A toothed belt pulls the saddle of a pipetting robot back and forth with up to 20 N, and this piece supports the belt where it is gripped. From the saddle's top edge on the belt's side, the belt's centre lies 10.7 mm outward, and its toothed face looks up, 6.9 mm above the saddle's top. The belt is 6 mm wide, 0.63 mm thick without its teeth, with a 2 mm pitch. A bought toothed plate, 24 × 16 × 3 mm, presses on it from above and has two holes 9 mm apart, 4.5 mm inward from the edge. Outward, the fixed arm's face is 16 mm away, and a ball carriage lies 3 mm below the saddle's top. The yearly number is 300.

The belt runs beside the saddle, so the support has to reach out over the ball carriage. It is a flat block 24 × 16 × 6.9 mm that overhangs by 15 mm. This leaves 1 mm to the arm and 3 mm above the carriage.

The height brings the belt to its natural level; a different one would bend the belt up or down near the clamp. A step 0.63 mm deep takes the belt's thickness, so that the toothed plate lies flat on belt and block together. The step's wall stands 0.5 mm from the belt's edge and keeps it straight.

Along the belt, 16 mm holds eight teeth, so each takes 20 / 8 = 2.5 N. Two 3.4 mm holes let the same M3 screws pass through plate and block into the saddle. They sit beside the belt, which therefore needs no holes.

The block is milled from aluminium 6061.

The part in CadQuery (millimetres):

```python
"""Y belt clamp."""

import cadquery as cq

CLEAR = 3.4  # clearance hole of an M3 screw
MGN15_TOP = 16
GT2_OUTER = 12.22
GT2_BELT_WIDE = 6
GT2_BELT_THICK = 0.63
ARM_RIGHT = -263
Y_MOTOR_Z = 436
Y_BELT = -257.7
SADDLE_LEFT = ARM_RIGHT + MGN15_TOP
SADDLE_TOP = 423

# The room that the clamp takes. Its origin is the middle of its block's underside.
Y_CLAMP_LEFT = ARM_RIGHT + 1
Y_CLAMP_RIGHT = -238
Y_CLAMP_MIDDLE = (Y_CLAMP_LEFT + Y_CLAMP_RIGHT) / 2
Y_CLAMP_WIDE = Y_CLAMP_RIGHT - Y_CLAMP_LEFT
Y_CLAMP_LONG = 16
Y_CLAMP_HIGH = Y_MOTOR_Z - GT2_OUTER / 2 - SADDLE_TOP

Y_GRIP_SCREW_X = SADDLE_LEFT + 4.5 - Y_CLAMP_MIDDLE
Y_GRIP_SCREW_PITCH = 9

belt_room = Y_BELT + GT2_BELT_WIDE / 2 + 0.5 - Y_CLAMP_LEFT

belt_recess = (
    cq.Workplane(origin=(-Y_CLAMP_WIDE / 2, -Y_CLAMP_LONG / 2, Y_CLAMP_HIGH - GT2_BELT_THICK))
    .box(belt_room, Y_CLAMP_LONG, GT2_BELT_THICK, centered=False)
)

clamp = (
    cq.Workplane("XY")
    .box(Y_CLAMP_WIDE, Y_CLAMP_LONG, Y_CLAMP_HIGH, centered=(True, True, False))
    .faces(">Z").workplane()
    .pushPoints([(Y_GRIP_SCREW_X, -Y_GRIP_SCREW_PITCH / 2), (Y_GRIP_SCREW_X, Y_GRIP_SCREW_PITCH / 2)])
    .hole(CLEAR)
    .cut(belt_recess)
)

result = clamp
```
